A ball nut drives a carriage through this housing, on two axes of a dispensing machine, so 240 are needed a year. Take the screw's axis as centre and the nut's flange face as z = 0. The nut has a barrel of 28 mm, 45 mm long, and a flange with four M5 screws at ±13.4, ±13.4. The carriage's plate lies 29 mm from the axis, and its M5 screws come through at x = ±12, z = 20 and 34, reaching 10 mm in. Guide blocks stand 22 mm to each side of the axis, and switches lie 25 mm from it on the side away from the plate. The drive pulls with up to 1,080 N. In an overrun the housing's far end, or at the other end of the travel the nut's flange, strikes a 40 mm square damper round the screw with about 4.8 kN.

The overrun sizes this piece: 4.8 kN at 29 mm from the plate is 139 N m. A blow on the flange is the worse one: it tips the housing over its far end, and the plate screws nearer the flange take about 2.3 kN each, less than half of what an M5 screw can be preloaded to.

A block of 6061-T6, 40 mm wide and 45 long, is milled and anodised. It reaches 21 mm past the axis, so it clears the guide blocks by 2 mm and the switches by 4. Its far face is flat and as wide as the damper.

The bore is 28 mm right through, with a small lead-in at the flange end, so the whole barrel is held. The flange threads are 11.5 mm deep and end, with their drilled core, at 14 mm. The first plate screws start beyond 17 mm, so the two sets don't meet.

CAD program (CadQuery, mm):

```python
"""Nut housing."""

import cadquery as cq


def grid(us, vs):
    return [(u, v) for u in us for v in vs]


def both(size, centre=0):
    return (centre - size, centre + size)


THREAD = {5: (0.8, 4.2)}
LEAD_IN = 0.5
NUT_D, NUT_L, SCREWS = 28, 45, grid(both(13.4), both(13.4))
SUPPORT_W = 40
HOUSING_L, HOUSING_H, HOUSING_SCREWS = NUT_L, 29, grid(both(12), (20, 34))


def tap(body, plane, origin, points, d, depth):
    """Blind threads, drilled three pitches deeper."""
    pitch, core = THREAD[d]
    face = body.copyWorkplane(cq.Workplane(plane, origin=origin))
    body = face.pushPoints(points).circle(d / 2).cutBlind(depth)
    face = body.copyWorkplane(cq.Workplane(plane, origin=origin))
    return face.pushPoints(points).circle(core / 2).cutBlind(depth + 3 * pitch)


body = (
    cq.Workplane("XY", origin=(0, -SUPPORT_W / 2 - 1, 0))
    .box(SUPPORT_W, HOUSING_H + SUPPORT_W / 2 + 1, HOUSING_L, centered=(True, False, False))
    .cut(cq.Workplane("XY").circle(NUT_D / 2).extrude(HOUSING_L))
    .faces("<Z")
    .edges("%CIRCLE")
    .chamfer(LEAD_IN)
)
body = tap(body, "XY", (0, 0, 0), SCREWS, 5, 11.5)
body = tap(body, "XZ", (0, HOUSING_H, 0), HOUSING_SCREWS, 5, 11.5)

result = body
```
